This part carries a heat sealer's drawer and takes the press force from above: 500 N, or 880 N if the motor stalls. Origin on the press axis, y rearwards, in mm.

- Side plates: inner faces at x ±79, to be held parallel. Each has 4.03 dowel holes at y −18 and 33, and M4 clearance holes at y −7 and 21, on one level.
- On top: two ball carriages, 27 × 45.4, at x ±50, with M3 threads underneath on a 20 square. The right one's inner edge sets the drawer's rack.
- Below: gear motor with a 12 spigot at x −19, y 0, and M3 threads at x −28 and −10, y −9 and 24. Its pinion's 15 hub reaches 1.5 below the carriages' seat.
- Two sensors at x 17, y ±21, screws 19 apart in x, leads downwards.
- Drawer stop: 5 pin at x −1, y 0.

The left rail's screws, along x −50, are tightened last, from below. 1,000 a year.

Flat seats and accurate holes decide this part, so it is milled from aluminium, 158 × 80 × 10 mm.

Each carriage passes on half the force, 29 mm from a side plate. At 880 N that is 440 × 29 = 12,760 N mm. The weakest section, through the two sensor lead holes, is 56.4 mm wide and sees 12,760 / (56.4 × 10² / 6) = 14 MPa.

Each end has two reamed dowel seats, 3.98 mm and 10 deep, which carry the load and align the side plates. Two M4 threads between them only clamp.

Two holes at x 34 take 5 mm pins, which stop the right carriage's inner edge at x 36.5. The motor's spigot sits in a 12.03 mm hole in the same plate, so rack and pinion mesh without adjustment. A recess 17 mm wide and 2 deep clears the pinion's hub.

Carriage screws are sunk 3 mm from below. A 6.5 mm hole at x −50, y 32, just behind the left carriage, lets a key reach those rail screws that the drawer brings over it.

The part in build123d (millimetres):

```python
"""Anvil."""

from build123d import *

FRAME_X = 79
DRAWN_OUT = 130
RAIL_X = 50
RAIL_HOLES = range(-38, 163, 25)
BLOCK_HOLES = 20
RAIL_SCREW_YS = [RAIL_HOLES[k] for k in (0, 3, 5, 8)]
BLOCK_W = 27
DATUM_PINS = [(RAIL_X - BLOCK_W / 2 - 2.5, y) for y in (15, -15)]  # the right carriage lies against them, and the rack against its rail
KEY_HOLE = (-RAIL_X, RAIL_SCREW_YS[-1] - DRAWN_OUT)  # the left rail is tightened last, through the anvil, as its carriage has aligned it
PINION_X = -19
STOP_X, SENSOR_X, SENSOR_DY, SENSOR_HOLES = -1, 17, 21, 19
ANVIL = (2 * FRAME_X, 80, 10)
END_SCREW_YS, DOWEL_YS = (-7, 21), (-18, 33)  # in the anvil's ends; the dowels align the side plates and carry the press's load
DOWEL_SEAT = (3.98, 10)
LEAD_HOLES, PASSAGE_D, PIN_HOLE, HEAD_SEAT = [(SENSOR_X, SENSOR_DY), (SENSOR_X, -SENSOR_DY)], 11.8, 4.98, (6.5, 3)
SPIGOT_HOLE = 12.03
HUB_RECESS = (17, 2)
GEARBOX_SCREWS = [(x, y) for x in (-9, 9) for y in (-9, 24)]
BLOCK_SCREWS = [(s * RAIL_X + i * BLOCK_HOLES / 2, j * BLOCK_HOLES / 2) for s in (1, -1) for i in (1, -1) for j in (1, -1)]
DRAWER_SENSOR_SCREWS = [(SENSOR_X + i * SENSOR_HOLES / 2, j * SENSOR_DY) for i in (1, -1) for j in (1, -1)]
PITCH, CLEAR = {3: 0.5, 4: 0.7, 5: 0.8}, {3: 3.4, 4: 4.5, 5: 5.5}
RIGHT = (1, 0, 0)
REAR = (0, 1, 0)
UP = (0, 0, 1)
DOWN = (0, 0, -1)
ON, UNDER = (Align.CENTER, Align.CENTER, Align.MIN), (Align.CENTER, Align.CENTER, Align.MAX)
SIDES, CUT = (1, -1), Mode.SUBTRACT


def at(point, way=UP, x_dir=None):
    """A place whose z points along way."""
    return Location(Plane(point, x_dir=x_dir or (REAR if way[0] else RIGHT), z_dir=way))


def holes(points, way, d, depth, point=False):
    """Holes in a face that looks along way; with point they end in the drill's cone."""
    with Locations(*(at(p, way) for p in points)):
        Cylinder(d / 2, depth, align=UNDER, mode=CUT)
        if point:
            with Locations((0, 0, -depth)):
                Cone(0, d / 2, 0.3 * d, align=UNDER, mode=CUT)


def blind_taps(points, way, d, depth):
    holes(points, way, d - PITCH[d], depth + 3 * PITCH[d], point=True)
    holes(points, way, d, depth)


def frame_ends(high):
    """Tapped holes and dowel seats in both ends of a plate that spans the frame."""
    for s in SIDES:
        blind_taps([(s * FRAME_X, y, high / 2) for y in END_SCREW_YS], (s, 0, 0), 4, 10)
        holes([(s * FRAME_X, y, high / 2) for y in DOWEL_YS], (s, 0, 0), *DOWEL_SEAT, point=True)


top = lambda spots: [(x, y, ANVIL[2]) for x, y in spots]
with BuildPart() as anvil:
    Box(*ANVIL, align=ON)
    holes(top([*BLOCK_SCREWS, *((PINION_X + x, y) for x, y in GEARBOX_SCREWS)]), UP, CLEAR[3], ANVIL[2])
    holes(top(DRAWER_SENSOR_SCREWS), UP, 3, ANVIL[2])
    holes([(x, y, 0) for x, y in BLOCK_SCREWS], DOWN, *HEAD_SEAT)
    holes(top(LEAD_HOLES), UP, PASSAGE_D, ANVIL[2])
    holes(top([KEY_HOLE]), UP, HEAD_SEAT[0], ANVIL[2])
    holes(top([(PINION_X, 0)]), UP, SPIGOT_HOLE, ANVIL[2])
    holes(top([(PINION_X, 0)]), UP, *HUB_RECESS)
    holes(top([(STOP_X, 0), *DATUM_PINS]), UP, PIN_HOLE, ANVIL[2])
    frame_ends(ANVIL[2])

result = anvil.part
```
